We need the rigid centre of a robot's drive wheel, between a hub and a moulded polyurethane tread.

- Tread: 150 mm outside, 38 mm wide, moulded straight on to the hot core. It mustn't creep round or sideways.
- Hub, measured from the wheel's inner side: its flange is 120 mm across and ends in a mounting face at 29 mm. A pilot of 85.88 mm stands out beyond that face. Six M5 threads lie on a 110 mm circle.
- A decorative cap of 94 mm is pressed into the outer side and should stay there when the wheel is taken off.
- Wheel load up to 1,150 N on the wheel's spring, and 2,350 N where a hump drives it to its stop and the two drive wheels carry the laden robot of 480 kg; torque up to 50 N m, the drive's peak.
- Indoor floors. Annual need: 1,000.

The hub enters from the inner side, so the core is a ring with a web near its outer face. It is turned from 6061-T6 tube, which wastes less than solid bar and stands the heat of moulding.

The rim is 134 mm across, leaving 8 mm of tread. Two grooves, 5 mm wide and 2 mm deep, key the tread sideways; knurl and bonding primer hold it round. The inside is bored to 123 mm, 1.5 mm clear of the hub's flange, which leaves a 5.5 mm rim and 3.5 mm under a groove.

The web is 9 mm thick. Its 86 mm bore centres on the hub's pilot, so the six screws only clamp. At 55 mm radius, 50 N m is 910 N for all six together. Counterbores 5.2 mm deep sink the heads and leave 3.8 mm under them.

A seat of 93.94 mm, 4 mm deep, grips the cap. It ends inside the screw heads, so the wheel comes off with its cap in place.

CAD program (FreeCAD, mm):

```python
"""Wheel core. The rim is grooved, knurled and primed for the tread; the knurl isn't drawn."""

import math
import FreeCAD as App
import Part
from FreeCAD import Vector


def polar(radius, angle, centre=(0, 0)):
    return (centre[0] + radius * math.cos(math.radians(angle)), centre[1] + radius * math.sin(math.radians(angle)))


def bolt_circle(diameter, count, start=0, centre=(0, 0)):
    return [polar(diameter / 2, start + 360 * k / count, centre) for k in range(count)]


CLEAR = {3: 3.4, 4: 4.5, 5: 5.5, 6: 6.6, 8: 9.0, 12: 13.5}
LEAD_IN = 0.5
WHEEL_W = 38
CORE_D = 134
WEB_T = 9
WHEEL_SCREWS = bolt_circle(110, 6)
TREAD_GROOVES, TREAD_GROOVE = (7, 26), (5, 2)  # in the core's knurled rim: where they begin; width, depth
CAP_D = 94
CAP_SINK = 4
HUB_PILOT = 86
HUB_D = 120


def chamfered(profile):
    """A lathe profile (r, z), with each corner (r, z, size) replaced by its chamfer."""
    out = []
    for before, corner, after in zip([profile[-1], *profile], profile, [*profile[1:], profile[0]]):
        if len(corner) == 2:
            out.append(corner)
            continue
        for other in (before, after):
            step = corner[2] / math.dist(corner[:2], other[:2])
            out.append((corner[0] + (other[0] - corner[0]) * step, corner[1] + (other[1] - corner[1]) * step))
    return out


def half_section(profile):
    points = [Vector(r, 0, z) for r, z in chamfered(profile)]
    return Part.Face(Part.makePolygon(points + points[:1]))


def turned(profile):
    return half_section(profile).revolve(Vector(0, 0, 0), Vector(0, 0, 1), 360)


def holes(shape, z, spots, diameter, depth):
    """Holes down from level z."""
    return shape.cut([Part.makeCylinder(diameter / 2, depth, Vector(x, y, z - depth)) for x, y in spots])


def counterbored(shape, z, spots, size, depth, head, sink):
    shape = holes(shape, z, spots, CLEAR[size], depth)
    return holes(shape, z, spots, head, sink)


CAP_SEAT = CAP_D - 0.06
WHEEL_CORE = [(HUB_D / 2 + 1.5, 0, LEAD_IN), (CORE_D / 2, 0), (CORE_D / 2, WHEEL_W), (CAP_SEAT / 2, WHEEL_W, 0.3), (CAP_SEAT / 2, WHEEL_W - CAP_SINK), (HUB_PILOT / 2, WHEEL_W - CAP_SINK, 0.3), (HUB_PILOT / 2, WHEEL_W - WEB_T, LEAD_IN),
              (HUB_D / 2 + 1.5, WHEEL_W - WEB_T)]
WHEEL_SINK = (9.5, 5.2)


def tread_ribs():
    width, depth = TREAD_GROOVE
    inner, outer = CORE_D / 2 - depth, CORE_D / 2
    return [turned([(inner, z), (outer, z), (outer, z + width), (inner, z + width)]) for z in TREAD_GROOVES]


part = turned(WHEEL_CORE)
part = part.cut(tread_ribs())
part = counterbored(part, WHEEL_W, WHEEL_SCREWS, 5, WEB_T, *WHEEL_SINK)

result = part
Part.show(result)
```
